Cover the right half of the front of a welding cart's cabinet. Behind it stands the robot controller, so fitters take the cover off now and then.

Positions are x from the cart's centre plane and z from the floor plate.
- Centre post: its side is at x = 40.
- Side panel: its inner face is at x = 368.5.
- Floor plate at z = 0; underside of the table at z = 640.
- Fixing points in the frame: M5 threads at x = 60 and 348.5, each at z = 35, 180, 445 and 590. The frame is welded, so allow them 0.7 mm of error in any direction. Screw heads are 9.5 mm across.
- It carries no load but knocks from feet and workpieces.
- Indoor use with spatter and grinding dust; no cooling air is needed here.
- One person must be able to lift it off. Yearly need: 300.

Nothing loads this cover, so it is a flat sheet of 1.5 mm DC01, laser cut and powder coated. It weighs about 2.5 kg. It needs no folded edges, because eight screws hold it against the posts.

It is 326.5 mm wide, with 1 mm of air to the centre post and to the side panel. The centre post, and the corner post that the side panel lies on, are welded and can stand 0.7 mm off like the threads, and two coats of paint take about 0.2 mm more, so 0.1 mm is left on each side at worst. With only 0.5 mm of air the sheet could jam by 0.4 mm. At top and bottom it stands 2 mm clear, so that it does not catch on the weld frame's errors or on the coating when it is lifted off.

The holes are 7 mm for M5 screws. That gives 1 mm of play all round; the sheet's own coat takes about 0.1 mm of it, and the 0.9 mm left is more than the frame's stated error of 0.7 mm. Holes of 6.5 mm would leave only 0.65 mm, and a screw might not find its thread. The 9.5 mm heads still cover the holes, by 0.55 mm where a thread stands 0.7 mm off.

The part in build123d (millimetres):

```python
"""Right leaf."""

from build123d import *

CART_W = 740
FLOOR_Z, TABLE_Z, PLATE_T = 190, 850, 10
SHEET, PANEL_GAP, PANEL_RISE, PANEL_HOLE = 1.5, 1, 2, 7  # a panel stands its rise clear of the floor plate and of the top; gap and holes allow for 0.7 of weld error and the paint
TUBE = 40
WIDE_TUBE = 80
POST_SCREW_Z = (235, 380, 645, 790)
LEAF_POST_X = 60
FRAME_X = CART_W / 2 - SHEET
DECK_Z, UNDER_TOP = FLOOR_Z + PLATE_T, TABLE_Z - PLATE_T
POST_H = UNDER_TOP - DECK_Z
PANEL_Z, PANEL_H = (DECK_Z + UNDER_TOP) / 2, POST_H - 2 * PANEL_RISE
LEAF_FROM = WIDE_TUBE / 2 + PANEL_GAP
POST_X = FRAME_X - TUBE / 2
LEAF_SCREWS = [(x, z) for x in (LEAF_POST_X, POST_X) for z in POST_SCREW_Z]


def panel_outline(start, end, screws):
    """Flat, with y as the height above the ground; the floor plate, the brief's z = 0, lies at y = 200."""
    with BuildSketch() as outline:
        with Locations(((start + end) / 2, PANEL_Z)):
            Rectangle(end - start, PANEL_H)
        with Locations(*screws):
            Circle(PANEL_HOLE / 2, mode=Mode.SUBTRACT)
    return outline.sketch


with BuildPart() as leaf:
    extrude(panel_outline(LEAF_FROM, FRAME_X - PANEL_GAP, LEAF_SCREWS), SHEET)

result = leaf.part
```
